When a drilling head is out of its machine, its still drum and its turning shank must keep their loading angle. This part locks them; a fixed block pushes it open as the head is loaded.

Datum: axis of a guide pin parallel to the spindle, with the spindle's axis at x = 65 mm; z = 0 is the part's rear face when open.
- Guide pin 12.9 mm across; a 6 mm dowel at x = 20 stops rotation
- Travel 5 mm rearward, under a spring 16 mm across round the pin; the drum's cover is at z = 15, and the closed spring needs 5 mm
- Shank flange: 63 mm across, front face at z = −1, with an 18 mm slot whose floor is at x = 38.5 and has 5 mm corners. The opposite slot, 16 mm wide, must refuse the part.
- Shank neck above the flange: 52 mm across
- A flinger, 78 mm across, turns with its rear face at z = 7
- The pushing block's slot is 18 mm wide
- A 10 Nm hand twist: 333 N sideways, 30 mm from the spindle's axis
- Coolant; 20 a year

One flat plate can slide on the pin and reach into the flange. I mill it from 7075-T6 and hard anodise it, since it rubs on pin and dowel in coolant.

It is 17.5 wide: 0.5 less than the right slot and 1.5 more than the wrong one. The tip ends at x = 38.25 with 5 mm corners to match the slot, 0.75 short of the shank's neck. After 5 mm of travel, 4 mm of it lies in the flange.

The body is 8 thick for a long bearing on the pin, and leaves 7 mm for the spring. From x = 24.5 inward only a 4 mm finger remains, which passes 3 mm behind the flinger. At that step the twist gives 333 × 10.5 = 3,500 Nmm on a 4 × 17.5 section, or 17 MPa.

The 13 mm hole guides closely on the pin; the dowel's hole is 6.2, so the two don't bind. Both are countersunk on the spring side.

The part in build123d (millimetres):

```python
"""Lock slide. Out of the spindle its finger lies in the flange's wide slot and keeps the pin at its angle; the stop block pushes it out."""

from build123d import *

GLUE = 0.1
BREAK = 0.3
SLOT_CORNER = 5
PIN_R = 65
PIN_NECK = 13
LOCK_W = 17.5
LOCK_T = 8
LOCK_FINGER = 4
LOCK_STEP_R = 40.5
LOCK_TIP_R = 26.75
LOCK_DOWEL = (6, 26)
LOCK_DOWEL_R = 45


def on_front(z, points):
    return Locations(*[Pos(x, y, z) for x, y in points])


def lock_outline():
    tip, half = PIN_R - LOCK_TIP_R, LOCK_W / 2
    with BuildSketch() as sketch:
        Rectangle(tip, LOCK_W, align=(Align.MIN, Align.CENTER))
        fillet(sketch.vertices().group_by(Axis.X)[-1], SLOT_CORNER)
        Circle(half)
    return sketch.sketch


with BuildPart() as slide:
    extrude(lock_outline(), LOCK_T)
    with Locations((PIN_R - LOCK_STEP_R, 0, LOCK_FINGER)):
        Box(LOCK_W, LOCK_W, LOCK_T, align=(Align.MIN, Align.CENTER, Align.MIN), mode=Mode.SUBTRACT)
    for d, x in ((PIN_NECK, 0), (LOCK_DOWEL[0] + 2 * GLUE, PIN_R - LOCK_DOWEL_R)):
        with on_front(LOCK_T, [(x, 0)]):
            CounterSinkHole(d / 2, d / 2 + BREAK, LOCK_T, 90)

result = slide.part
```
